This sliding part opens and shuts a beer tap. The datum is the centre of the lever's tab at rest, on the shaft's axis; distances run rearward, against the flow.

- Guide bore: 10 mm, from 12 mm ahead (a plug stands at 15 mm) to 20 mm behind. There it opens at 90° into a 16 mm chamber.
- Seal on that seat: O-ring, 6.5 mm bore, 2.5 mm cord.
- Spout opening in the bore wall: 11.3 to 18.8 mm behind.
- Air opening: its rear edge is 9 mm behind. It must connect to the spout at rest and be covered while pouring.
- Lever tab: 9 mm round, 5 mm thick, moving 5.1 mm rearward and swinging 20°.
- Return spring behind: 10.6 mm inside, 13 mm outside, up to 41 N.
- A shove on the handle pulls forward with 853 N.
- Liquid ahead must drain to a hole under the tab.
- 30,000 needed yearly.

Three jobs share one axis: guide, passage and seal. Brass CW617N bar is turned in one piece, milled and chromed.

The guide is 9.92 mm, a 0.08 mm running fit. It ends 7.5 mm behind the tab, so the air opening is uncovered by 1.5 mm at rest and soon covered. Behind it a 5 mm waist lets beer past to the spout.

The O-ring is stretched into a 6.8 mm groove. A 9.6 mm collar holds it in front and a 13 mm head behind. The head stands 0.55 mm short of the seat, so under 853 N metal takes the load before the seal is crushed. The waist then carries 853 / 19.6 = 44 MPa.

A 10 mm peg centres the spring, and its point parts the flow. The slot is 9.08 by 5.6 mm, right through, with 1.6 mm corners for the cutter. Two flats, 0.6 mm deep, drain the front end whichever way round the shaft goes in.

The part in CadQuery (millimetres):

```python
"""Valve shaft. The origin is the tab's centre at rest and z runs forward, so what lies behind is negative.
SEAT_Z and LEVER_Z alone are measured forward from the rear face of the tap's body."""

import cadquery as cq

PLAY = 0.08
EDGE = 0.5
LEVER_Z = 67.5
BORE_D = 10
SEAT_Z = 47.5
TAB_D = 9
SHAFT_FRONT, SHAFT_REAR, STALK_D, HEAD_D, HEAD_T, COLLET_D = 13.5, 7.5, 5, 13, 1.2, 9.6
PEG_D, PEG_L, POINT_D, POINT_L = 10, 1.5, 2, 5  # centres the spring; its point parts the flow
SLOT_L, SLOT_W, SLOT_R, DRAIN = TAB_D + PLAY, 5.6, 1.6, 0.6
SEAT_RING, SEAT_GROOVE_D = (6.5, 2.5), 6.8  # O-ring: bore, cord; it is stretched on
SEAL_Z = SEAT_Z - 0.8 - LEVER_Z
HEAD_Z = SEAL_Z - SEAT_RING[1] / 2 - HEAD_T


def half(*corners):
    """Half section of a turned shape. Corners are (diameter, z)."""
    return cq.Workplane("XZ").polyline([(diameter / 2, z) for diameter, z in corners]).close()


d, back, front = BORE_D - PLAY, SEAL_Z - SEAT_RING[1] / 2, SEAL_Z + SEAT_RING[1] / 2
shaft = (
    half((0, HEAD_Z - POINT_L), (POINT_D, HEAD_Z - POINT_L), (PEG_D, HEAD_Z - PEG_L), (PEG_D, HEAD_Z), (HEAD_D, HEAD_Z), (HEAD_D, back),
         (SEAT_GROOVE_D, back), (SEAT_GROOVE_D, front), (COLLET_D, front), (COLLET_D, front + 1), (STALK_D, front + 4),
         (STALK_D, -SHAFT_REAR - 3), (d, -SHAFT_REAR), (d, SHAFT_FRONT), (0, SHAFT_FRONT))
    .revolve(360, (0, 0), (0, 1))
    .faces(">Z").edges().chamfer(EDGE)
)

# slot for the lever's tab
slot = cq.Workplane("XY").box(SLOT_W, 2 * d, SLOT_L).edges("|Y").fillet(SLOT_R)

# flats that drain the nose to the air hole, either way round
flats = cq.Workplane("XY").pushPoints([(0, d - DRAIN), (0, DRAIN - d)]).rect(d, d).extrude(SHAFT_FRONT)

result = shaft.cut(slot).cut(flats)
```
